The caddy's push handle has to come off for shipping. Each of its two legs meets an upright of the same tube, 30 mm outside and 27.2 mm inside, end to end. Design the piece that joins the two from within.

The joint is the datum. The lower tube may be joined to your part for good. The upper one must lift off after a single 4.2 mm tapping screw is taken out, whose clearance hole is in the tube's front wall, 20 mm above the joint. An attendant pulls with up to 50 N a leg, 456 mm above the joint, to tilt the loaded caddy. The handle shouldn't feel loose. It stands in a damp, chlorinated store. We build 3,000 caddies with two joints each, so 6,000 a year.

At the joint all the bending passes through this piece: 50 N × 456 mm = 22.8 N m. A steel tube of 26.9 mm outside and 2 mm wall has a section modulus of 907 mm³, so it sees 25 MPa. S235 is ample, and it welds to the lower tube. A bead round the upright's rim would hold the handle's end off it. The upright's designer is therefore asked for two 8 mm holes in that tube, front and back, 20 mm below the joint, for plug welds that are ground flush. The sleeve's plain wall lies behind both. The plugs sit 27 mm apart, so even if they took all the bending, each would carry about 840 N, or 17 MPa over its 50 mm².

The length is 100 mm, with 40 mm sunk in the upright and 60 mm standing up into the handle. The longer half is on the side that has to slide. With 0.3 mm of play in the bore, 60 mm of overlap lets the handle's top move by about 2 mm each way.

The piece is sawn from tube. Its only other feature is a 3.3 mm pilot hole in one wall, 60 mm from the lower end, which lies 20 mm above the joint. It is powder coated with the frame, which takes up part of the play.

The model, in build123d:

```python
"""Sleeve. z = 0 is its lower end, 40 mm below the joint; the screw's hole faces the front, toward -y."""

import math
from functools import cache
from build123d import *

DRAFT = 1
PILOT = {2.9: 2.3, 3.5: 2.8, 4.2: 3.3}  # holes for thread-forming screws
POST_D = 30
CUT = Mode.SUBTRACT
XZ = Plane.XZ


def slope(degrees):
    return math.tan(math.radians(degrees))


def pegs(plane, places, d, start, end, draft=DRAFT):
    """Round bosses or holes of diameter d at start."""
    frames = [Plane(plane.from_local_coords((*p, start)), x_dir=plane.x_dir, z_dir=plane.z_dir * math.copysign(1, end - start)) for p in places]
    high = abs(end - start)
    return [Solid.make_cone(d / 2, d / 2 - high * slope(draft), high, f) if draft else Solid.make_cylinder(d / 2, high, f) for f in frames]


def peg(plane, at, *sizes):
    return pegs(plane, [at], *sizes)[0]


def plain_tube(d, bore, length):
    with BuildPart() as part:
        with BuildSketch():
            Circle(d / 2)
            Circle(bore / 2, mode=CUT)
        extrude(amount=length)
    return part.part


JOINT_SCREW = 20  # above the joint of handle and upright
SLEEVE = (26.9, 22.9, 100, 40)


@cache
def make_sleeve():
    with BuildPart() as part:
        add(plain_tube(*SLEEVE[:3]))
        add(peg(XZ, (0, SLEEVE[3] + JOINT_SCREW), PILOT[4.2], 0, POST_D, 0), mode=CUT)
    return part.part


result = make_sleeve()
```
